Where a leg brace's calf shell meets its foot shell, a bought urethane flexure bridges the ankle on each side. This part seats the flexure's upper end on the inner side of the calf shell. From the ankle axis at the leg's middle, the flexure's screw is 15 mm up; the end around it is 15 mm wide, round and 7 mm thick, and sits on a 6 mm sleeve nut from inside. The polypropylene shell is 41.7 mm from the middle on its inside; its wall is nominally 3.5 mm, but forming can thin it, so only the inside is true. The shell's rim runs 2.5 mm above the axis; from 2 mm behind the axis it climbs backward at 23.5°. The flexure must not turn on its screw, and pulls down with up to 93 N. Ten are needed a year.

A pocket formed into the shell itself would lock it on its model, so the seat is a separate pad. I mill it from polypropylene, because that welds to the shell over its whole face. About 336 mm² of weld takes 93 N at 0.3 MPa.

The pad's back follows the curve of the shell. Its pocket, cut after welding, is 15 mm wide, 4 mm deep and open toward the ankle, so its sides hold the flexure's end straight while 3 mm still stands proud. The surrounding wall is 3.5 mm, and the mouth ends 8 mm below the screw, 4.5 mm short of the shell's rim there, but only 1.2 mm at the rear corner, where the rim climbs. A 1.5 mm chamfer, milled last, takes off the outer edge.

The pocket's floor lies 47.2 mm from the leg's middle, 5.5 mm from the shell's true inside. I mill it after welding, so that a thin wall doesn't change how hard the nut squeezes the flexure. The sleeve then bears on 6 × 5.5 mm, under 3 MPa.

The pad is drawn as it is welded on, with its pocket uncut and its top 3 mm higher than it ends up. Welded on finished, its floor would lie 1.4 mm too deep on a wall of 2.1 mm, the thinnest, and deeper still by the 1 mm or so that the weld melts. The 3 mm makes up for these 2.4 mm and leaves 0.6 mm to clean up. Its top is then milled too, to 51.2 mm from the leg's middle, before the pocket and the chamfer. The nut's 6.2 mm hole is there from the start: I clear it of melt with a drill, and centre the pocket on it.

CAD program (build123d, mm):

```python
"""Inner calf cup, as it is welded on; its pocket and chamfer are milled afterwards. The origin is at the knee, 400 mm above the ankle axis, at the leg's middle; x is forward, y to the outer side, z up the shank."""

import functools
import math
from build123d import *

def sin(degrees):
    return math.sin(math.radians(degrees))


def cos(degrees):
    return math.cos(math.radians(degrees))


SHANK_L = 400
INNER = -1
WALL = 3.5  # forming leaves it uneven, 2.1 at the thinnest; it is drawn even
CALF_FULL = 2.3
CALF_ROWS = [  # z, back, widest place, front, half width; it keeps the room of the ankle bones all the way up, to leave its model
    (-10, -98, -28, 82, 58), (-55, -96, -28, 78, 56.5), (-100, -94, -28, 74, 55), (-145, -92, -27, 70, 53), (-190, -85, -24, 60, 50), (-235, -70, -19, 51, 47),
    (-280, -57, -13, 45, 44.5), (-325, -51, -7, 40, 43), (-370, -48, -3, 37, 42), (-415, -45, 0, 34, 41), (-460, -42, 2, 31, 40)]
FLEX_PITCH = 30
FLEX_W = 15
FLEX_Y = 47.2  # the cups' floors, milled after welding to a size from the shell's inside, whatever its wall
CUP_WALL, CUP_DEPTH, CUP_MOUTH, CUP_CHAMFER = 3.5, 4, 8, 1.5  # the mouth lies that far from the screw
CUP_STOCK = 3  # on its top, to mill off after welding: a thin wall takes up to 1.4 of it, the weld's melt about 1
CUP_BLANK = 8.2 + CUP_STOCK  # from its top into the shell's wall
POST_M4_HOLE = 6.2
CALF_SCREW_Z, FOOT_SCREW_Z = FLEX_PITCH / 2 - SHANK_L, -FLEX_PITCH / 2  # the flexures' screws, on the shank and on the foot


def across(x, y, z, side, x_dir=(1, 0, 0)):
    """A plane whose normal points across the leg, to that side."""
    return Plane((x, y, z), x_dir=x_dir, z_dir=(0, side, 0))


def bulge(angle, full):
    """The radius of a unit superellipse."""
    return (abs(cos(angle)) ** full + abs(sin(angle)) ** full) ** (-1 / full)


def oval(z, back, inner, outer, front, half, full):
    """A section of the leg, widest at x = inner on one side and x = outer on the other."""
    points = []
    for a in range(0, 360, 10):
        mid, r = outer if a < 180 else inner, bulge(a, full)
        points.append((mid + r * cos(a) * (front - mid if cos(a) > 0 else mid - back), r * sin(a) * half, z))
    return Face(Wire(Edge.make_spline(points, periodic=True, parameters=list(range(len(points) + 1)))))


@functools.cache
def calf_model():
    with BuildPart() as model:
        loft([oval(z, back, mid, mid, front, half, CALF_FULL) for z, back, mid, front, half in CALF_ROWS])
    return model.part


@functools.cache
def skin(model):
    return model.faces().sort_by(SortBy.AREA)[-1]


@functools.cache
def sheet(model):
    """The formed wall, untrimmed."""
    with BuildPart() as formed:
        thicken(skin(model), amount=WALL)
    return formed.part


def cup_seat(side, z):
    """A cup's floor at its screw; x points to the ankle."""
    return across(0, side * FLEX_Y, z, side, (0, 0, 1 if z == FOOT_SCREW_Z else -1))


def cup_outline():
    r = FLEX_W / 2 + CUP_WALL
    with BuildSketch() as sketch:
        with BuildLine():
            CenterArc((0, 0), r, 90, 180)
            FilletPolyline((0, -r), (CUP_MOUTH, -r), (CUP_MOUTH, r), (0, r), radius=CUP_CHAMFER + 0.5)
        make_face()
    return sketch.sketch


model = calf_model()
side = INNER
z = CALF_SCREW_Z

seat = cup_seat(side, z)
with BuildPart() as pad:
    with BuildSketch(seat.offset(CUP_DEPTH + CUP_STOCK)):
        add(cup_outline())
    extrude(amount=-CUP_BLANK)
    # Milled after welding: the top to CUP_DEPTH above the seat, the pocket down to the seat, FLEX_W wide, then the chamfer
    with Locations(seat):
        Hole(POST_M4_HOLE / 2)
    add(sheet(model), mode=Mode.SUBTRACT)

result = pad.part
```
